A hospital vehicle is steered by a level 34 mm tube, and in the tube's middle sits a housing for the emergency stop. From the tube's axis and middle: the stop faces forward at axis height, needs a 22 mm panel hole, and reaches 32 mm behind its panel with a 29 mm locknut; a touch sensor on the tube reaches 30 mm forward, between 18 and 42 mm to the right. A separate lid closes the top, 22 mm above the axis, and takes two tapping screws of 4.2 mm from below, 40 mm ahead and 68 mm to each side; the tube has an M4 thread in its underside, 50 mm to the right. Hands strike the stop hard, and everything is wiped with disinfectant. We build 150 a year.

At 150 a year a mould would not pay for a box with bores from three directions, so it is printed in PA12 and painted.

The stop fixes the depth. Its panel stands 58 mm ahead of the axis, which puts the button's back at 26 mm. The tube begins at 17 mm, and the 9 mm between are for leads. The tray is 81 × 168 × 44 mm, with 2.5 mm walls and a 4 mm floor.

The tube passes through 34.2 mm holes in both end walls. That is 0.2 mm of play, but a print can stray by 0.3 mm, and paint narrows a hole further. So both are reamed to 34.2 mm after printing, in one pass that also trims the screw's pad under the tube, and are masked when the pod is painted. The stop's hole has only 0.3 mm over its 22 mm body, so it too is opened to 22.3 mm after printing and masked. One M4 screw from below, through a thickened pad, keeps the pod from sliding or turning. As the stop sits level with the tube's axis, a blow on it pushes straight at the tube and does not twist the pod.

The lid's screws sit deep in two 14 mm pillars, under 4.5 mm webs, so the top stays free of holes that would hold liquid. The lower edge is rounded by 7 mm for the hand. Inside, a sharp edge would leave only 1.6 mm of wall there, just where the front passes the stop's blows into the floor. So the inner edge is rounded by 3 mm, which keeps the wall at 2.5 mm and clears the locknut by 0.5 mm.

CAD program (build123d, mm):

```python
"""Handle pod."""

from build123d import *

def rod(d, start, end):
    way = Vector(end) - Vector(start)
    return Solid.make_cylinder(d / 2, way.length, Plane(start, z_dir=way))


def polygon(*points):
    return Face(Wire.make_polygon(points))


def rounded(length, width, r, x=0, y=0):
    face = Face.make_rect(length, width, Plane((x, y, 0)))
    return face.fillet_2d(r, face.vertices())


def upright(sketch, z0, z1):
    return extrude(Plane.XY.offset(z0) * sketch, amount=z1 - z0, dir=(0, 0, 1), mode=Mode.PRIVATE)


def window(x0, x1, half, r=12):
    return rounded(x1 - x0, 2 * half, r, (x0 + x1) / 2)


COVER_HOLE = 4.6
CLEARANCE = {3: 3.4, 4: 4.5, 5: 5.5, 6: 6.6, 8: 9, 10: 11}
COUNTERBORE = {5: 10, 6: 11, 8: 15, 10: 18}
DOWN = (0, 0, -1)
FRONT = (-1, 0, 0)


def seats(points, out):
    """Places of screws: the face that the head bears on, and the way the head points."""
    return [Plane(p, z_dir=out).location for p in points]


def turned(outside, inside=None):
    inside = inside or [(0, outside[0][1]), (0, outside[-1][1])]
    return Solid.revolve(polygon(*((d / 2, 0, z) for d, z in outside + inside[::-1])), 360, Axis.Z)


def clear_holes(places, m, grip, sunk=0):
    """Clearance for screws that pass through grip, with a counterbore sunk deep."""
    top = [(COUNTERBORE[m], 0), (COUNTERBORE[m], sunk)] if sunk else []
    return [at * turned([(CLEARANCE[m], -grip), (CLEARANCE[m], 0), *top]) for at in places]


BAR_D = 34
POD = (-58, 23, 84, -22, 22)      # x from, to, half width, z from, to
POD_SCREW = seats([(0, 50, POD[3])], DOWN)
LID_GRIP = 4.5
LID_SCREWS = seats([(-40, y, POD[4] - LID_GRIP) for y in (-68, 68)], DOWN)
STOP_AT = Plane((POD[0], 0, 0), z_dir=FRONT).location

x0, x1, half, z0, z1 = POD
with BuildPart() as room:
    add(upright(window(x0 + 2.5, x1 - 2.5, half - 2.5, 13.5), z0 + 4, z1))
    fillet(room.faces().sort_by(Axis.Z)[0].edges(), 3)      # keeps the wall 2.5 thick inside the outer rounding

with BuildPart() as part:
    add(upright(window(x0, x1, half, 16), z0, z1))
    fillet(part.faces().sort_by(Axis.Z)[0].edges(), 7)
    add(room.part, mode=Mode.SUBTRACT)
    add([at * rod(14, (0, 0, -LID_GRIP), (0, 0, z1 - z0 - 7)) for at in LID_SCREWS] + [rod(12, (0, 50, z0 + 1), (0, 50, -12))])
    add([at * turned([(COVER_HOLE, -LID_GRIP), (COVER_HOLE, 0), (9, 0), (9, 50)]) for at in LID_SCREWS], mode=Mode.SUBTRACT)
    # The bores for tube and stop are reamed to size after printing, and masked for painting.
    add([rod(BAR_D + 0.2, (0, -100, 0), (0, 100, 0)), STOP_AT * rod(22.3, (0, 0, 1), (0, 0, -4)), *clear_holes(POD_SCREW, 4, 8)], mode=Mode.SUBTRACT)

result = part.part
```
